- Front panel of a low warehouse robot; carries the controls and lets a safety laser see out.
- Datum: floor, midway between the drive wheels; x right, y rearward, z up, mm.
- Fills the body's curved front from z 98 to 200, ahead of y −335, no further than y −465.
- Brackets: M5 threads at x ±150, z 120, faces at y −401.
- Laser: axis at (30, −399), head 70 wide and up to z 131. Its beam leaves between z 106 and 127 and must sweep 170°.
- Stop button for a 22 mm hole at (−216, 143), collar 44 across, slapped with 200 N.
- Four 19 mm push buttons at z 156, x ±88 and ±139, square to the surface.
- Speaker, 45 across, at (0, 171).
- Two lamp boards, 12 × 80, at x ±275, z 150.
- Must come off quickly for service.
- 2,000 a year.

One moulding can hold every seat, slot and recess, so the face is injection moulded in ABS with 3 mm walls. Everything is drawn from the front in one direction: recesses have 1° of draft, and there are no side slides.

The laser decides the shape. A slot from about z 105 to 135 runs across the face, and its middle is as deep as the laser's axis, which opens the 170° sweep over the beam's whole height. To the left the beam gets out through the stop button's recess, so that recess reaches down to z 104, as the slot does. If it ended at z 110, the sweep would miss its 170° by 4° below z 111: the slot's left end, at x −195, would cut the beam off 82° from straight ahead, which leaves about 166°. A notch behind the slot, 78 mm wide at its mouth, clears the head.

The stop button sits on a flat seat about 68 × 68 mm, large enough for its collar. The push buttons stand square to a curved, leaning wall while their holes follow the mould's pull, so the holes are 20.4 mm. Nineteen 2.5 mm holes let the speaker's sound out. The lamps shine through slots of 7 × 62 mm.

Two sunk M5 screws hold the panel, so it comes off quickly with its controls.

The model, in FreeCAD:

```python
"""Front face."""

import math
import FreeCAD as App
import Part
from FreeCAD import Vector


def polar(r, angle, about=(0, 0)):
    return about[0] + r * math.cos(math.radians(angle)), about[1] + r * math.sin(math.radians(angle))


def ring_of(pcd, count, start=0, about=(0, 0)):
    return [polar(pcd / 2, start + 360 * k / count, about) for k in range(count)]


def rise(run, angle):
    return run * math.tan(math.radians(angle))


LENGTH = 940
WIDTH = 650
HEIGHT = 253
SIDES = (-1, 1)
CLEAR = {3: 3.4, 4: 4.5, 5: 5.5, 6: 6.6, 8: 9, 12: 13}
SKIN_W, SKIN_L, SKIN_R, SKIN_CORNER = 320, 462, 695, 85  # half width, half length and radii at the shell's lower edge
SIDE_LEAN, END_LEAN, DRAFT = 3.5, 7, 1
SHELL_Z = 72
BAND_Z = 98
SEAM_Z = 200
SEAM = 0.4
SKIN = 3
STEP_Y, STEP_R = (-345, -335), 12  # where the shell's side meets the face, below and above, and its blend into the band
STOP_AT, STOP_SEAT_Y, STOP_HOLE = (-216, 143), -398, 22.3  # 22 mm panel cut-out of IEC 60947-5-1
STOP_POCKET = [(-251, 104), (-181, 104), (-181, 174), (-251, 174)]  # as low as the laser's slot, whose beam gets out through it
SCAN_POCKET, SCAN_DEPTH = [(-178, 104), (253, 104), (253, 174), (179, 174), (179, 136), (-178, 136)], 28
SCAN_FAN, SCAN_FLOOR = [(-195, 104), (170, 104), (170, 136), (-195, 136)], -408  # its left end runs out in STOP_POCKET
SCAN_WELL = [(-120, 104), (120, 104), (120, 136), (-120, 136)]  # as deep as the laser's axis, so that it sweeps 170 degrees
SCAN_RECESS, SCAN_RECESS_DEPTH = [(93, 107), (117, 107), (117, 133), (93, 133)], 2
KEY_POCKET, KEY_DEPTH = [(46, 139), (176, 139), (176, 174), (66, 174)], 2.5
BUTTON_X, BUTTON_Z, BUTTON_HOLE = (-139, -88, 88, 139), 156, 20.4
DISC_Z, DISC_D, DISC_Y = 171, 48, -444
LAMP_AT, LAMP_SIZE, LAMP_TILT, LAMP_Y, LAMP_SCREW = (275, 150), (19, 92), 6, -376, 35
LAMP_CORNER = 5
LAMP_SLOT, LAMP_BOSS = (7, 62), (5.6, 3)
FACE_SCREW, FACE_SEAT_Y = (150, 120), -404
GATE_LAND = 6  # half width of the level place under each face where it is fed
PORT_Y = -440
LASER_AT = (30, -399)
LASER_NOTCH = (78, -440, 134)


def block(x, y, z):
    """A box between two values on each axis."""
    return Part.makeBox(x[1] - x[0], y[1] - y[0], z[1] - z[0], Vector(x[0], y[0], z[0]))


def rounded(points, r, y, grow=0):
    """A wire at y through anticlockwise (x, z) points, with round corners, then offset outwards by grow."""
    corners = []
    for i, (px, pz) in enumerate(points):
        p = Vector(px, y, pz)
        before = Vector(points[i - 1][0], y, points[i - 1][1])
        after = Vector(points[(i + 1) % len(points)][0], y, points[(i + 1) % len(points)][1])
        d1 = (p - before).normalize()
        d2 = (after - p).normalize()
        n1 = Vector(d1.z, 0, -d1.x)
        n2 = Vector(d2.z, 0, -d2.x)
        signed_r = r if n1.dot(d2) < 0 else -r  # negative in an inner corner
        centre = p - (n1 + n2) * (signed_r / (1 + n1.dot(n2)))
        reach = signed_r + grow
        corners.append((centre + n1 * reach, centre + (n1 + n2).normalize() * reach, centre + n2 * reach))
    edges = []
    for i, (start, middle, end) in enumerate(corners):
        edges.append(Part.Arc(start, middle, end).toShape())
        edges.append(Part.LineSegment(end, corners[(i + 1) % len(corners)][0]).toShape())
    return Part.Wire(edges)


def plan(half_w, half_l, end_r, corner, z):
    """The outline from above: straight sides, an arc across each end, round corners."""
    centre = (0, end_r - half_l)
    sweep = math.degrees(math.asin((half_w - corner) / (end_r - corner)))
    x, y = polar(end_r, sweep - 90, centre)
    start = polar(end_r - corner, sweep - 90, centre)[1]
    mid_x, mid_y = polar(corner, (sweep - 90) / 2, (half_w - corner, start))
    edges = []
    for s in SIDES:
        a = Vector(-s * half_w, s * start, z)
        b = Vector(-s * x, s * y, z)
        c = Vector(s * x, s * y, z)
        d = Vector(s * half_w, s * start, z)
        edges.append(Part.Arc(a, Vector(-s * mid_x, s * mid_y, z), b).toShape())
        edges.append(Part.Arc(b, Vector(0, -s * half_l, z), c).toShape())
        edges.append(Part.Arc(c, Vector(s * mid_x, s * mid_y, z), d).toShape())
        edges.append(Part.LineSegment(d, Vector(s * half_w, -s * start, z)).toShape())
    return Part.Wire(edges)


def skin_plan(z, inset=0):
    up = z - SHELL_Z
    return plan(SKIN_W - rise(up, SIDE_LEAN) - inset, SKIN_L - rise(up, END_LEAN) - inset, SKIN_R - inset, SKIN_CORNER - inset, z)


def skin(inset=0):
    """The leaning body that shells and faces are cut from."""
    return Part.makeLoft([skin_plan(z, inset) for z in (50, 230)], True, True)


def step_y(z):
    return STEP_Y[0] + (STEP_Y[1] - STEP_Y[0]) * (z - BAND_Z) / (SEAM_Z - BAND_Z)


def pocket(points, r, floor, grow=0, mouth=-SKIN_L):
    """A drafted recess in a face, from points in (x, z). Its floor is flat at y = floor, or follows the skin at a depth of floor."""
    end = floor + grow if floor < 0 else STEP_Y[0] - 15
    shape = Part.makeLoft([rounded(points, r, mouth, grow), rounded(points, r, end, grow - rise(end - mouth, DRAFT))], True, True)
    if floor > 0:
        shape = shape.cut(skin(floor + grow))
    return shape


def spot(at, d, floor, grow=0):
    """A round drafted recess with a flat floor."""
    r, depth = d / 2 + grow, floor + grow + SKIN_L
    return Part.makeCone(r, r - rise(depth, DRAFT), depth, Vector(at[0], -SKIN_L, at[1]), Vector(0, 1, 0))


def hole(at, d):
    return Part.makeCylinder(d / 2, LENGTH, Vector(at[0], 0, at[1]), Vector(0, -1, 0))


def flipped(points):
    return [(-x, z) for x, z in reversed(points)]


def lamp_place(way, u, v):
    """A point of a lamp in (x, z); v runs up the bar."""
    t = math.radians(way * LAMP_TILT)
    return way * LAMP_AT[0] + u * math.cos(t) - v * math.sin(t), LAMP_AT[1] + u * math.sin(t) + v * math.cos(t)


def lamp_outline(way, size):
    u, v = size[0] / 2, size[1] / 2
    return [lamp_place(way, *p) for p in ((-u, -v), (u, -v), (u, v), (-u, v))]


def face_pockets(grow):
    shapes = [pocket(STOP_POCKET, 5, STOP_SEAT_Y, grow)]
    shapes += [spot((s * FACE_SCREW[0], FACE_SCREW[1]), 16, FACE_SEAT_Y, grow) for s in SIDES]
    shapes += [pocket(SCAN_POCKET, 6, SCAN_DEPTH, grow), pocket(SCAN_FAN, 6, SCAN_FLOOR, grow), spot((0, DISC_Z), DISC_D, DISC_Y, grow)]
    shapes += [pocket(SCAN_WELL, 6, LASER_AT[1], grow), pocket(SCAN_RECESS, 4, LASER_AT[1] + SCAN_RECESS_DEPTH, grow)]
    shapes += [pocket(points, 4, KEY_DEPTH, grow) for points in (KEY_POCKET, flipped(KEY_POCKET))]
    shapes += [pocket(lamp_outline(s, LAMP_SIZE), LAMP_CORNER, LAMP_Y, grow, LAMP_Y - 34) for s in SIDES]
    return shapes


def face_side(front_y=-LENGTH):
    """The face from the side; its upper and lower edges have half a degree of draft."""
    low, high, lean = BAND_Z + SEAM / 2, SEAM_Z - SEAM / 2, rise(STEP_Y[0] - front_y, 0.55)
    points = [(front_y, low + lean), (step_y(low) - SEAM, low), (step_y(high) - SEAM, high), (front_y, high - lean)]
    wire = Part.makePolygon([Vector(-WIDTH, y, z) for y, z in points + points[:1]])
    side = Part.Face(wire).extrude(Vector(2 * WIDTH, 0, 0))
    y, z = points[1]
    edges = [e for e in side.Edges if abs(e.CenterOfMass.y - y) < 0.01 and abs(e.CenterOfMass.z - z) < 0.01]
    return side.makeFillet(STEP_R - SEAM, edges)


def face_outside():
    shape = face_side()
    shape = shape.fuse(block((-GATE_LAND, GATE_LAND), (-LENGTH, PORT_Y), (BAND_Z + SEAM / 2, BAND_Z + SKIN))).removeSplitter()
    shape = shape.common(skin())
    for recess in face_pockets(0):
        shape = shape.cut(recess)
    shape = shape.removeSplitter()
    for s in SIDES:
        for k in SIDES:
            x, z = lamp_place(s, 0, k * LAMP_SCREW)
            boss = Part.makeCone(LAMP_BOSS[0] / 2, LAMP_BOSS[0] / 2 - 0.2, LAMP_BOSS[1], Vector(x, LAMP_Y, z), Vector(0, -1, 0))
            shape = shape.fuse(boss)
    shape = shape.removeSplitter()

    holes = [hole(STOP_AT, STOP_HOLE)]
    holes += [hole((s * FACE_SCREW[0], FACE_SCREW[1]), CLEAR[5]) for s in SIDES]
    holes += [hole((x, BUTTON_Z), BUTTON_HOLE) for x in BUTTON_X]
    sound = [(0, DISC_Z), *ring_of(14, 6, 0, (0, DISC_Z)), *ring_of(28, 12, 0, (0, DISC_Z))]
    holes += [hole(at, 2.5) for at in sound]  # sound holes
    for s in SIDES:
        slot = Part.Face(rounded(lamp_outline(s, LAMP_SLOT), 1, 0))
        holes.append(slot.extrude(Vector(0, -LENGTH, 0)))  # the lamp board shines through from behind
        holes += [hole(lamp_place(s, 0, k * LAMP_SCREW), 1.7) for k in SIDES]
    return shape.cut(holes).removeSplitter()


def face_room():
    shape = skin(SKIN).common(block((-WIDTH, WIDTH), (-LENGTH, STEP_Y[1] + 15), (0, HEIGHT)))
    for recess in face_pockets(SKIN):
        shape = shape.cut(recess)
    shape = shape.removeSplitter()
    # the laser's head stands in this notch
    left, right = LASER_AT[0] - LASER_NOTCH[0] / 2, LASER_AT[0] + LASER_NOTCH[0] / 2
    top = LASER_NOTCH[2] + 1
    points = [(left, top - 50), (right, top - 50), (right, top), (left, top)]
    shrink = rise(STEP_Y[0] - LASER_NOTCH[1], DRAFT)
    notch = Part.makeLoft([rounded(points, 5, STEP_Y[0]), rounded(points, 5, LASER_NOTCH[1], -shrink)], True, True)
    return shape.fuse(notch).removeSplitter()


outside = face_outside()
room = face_room()

result = outside.cut(room).removeSplitter()
Part.show(result)
```
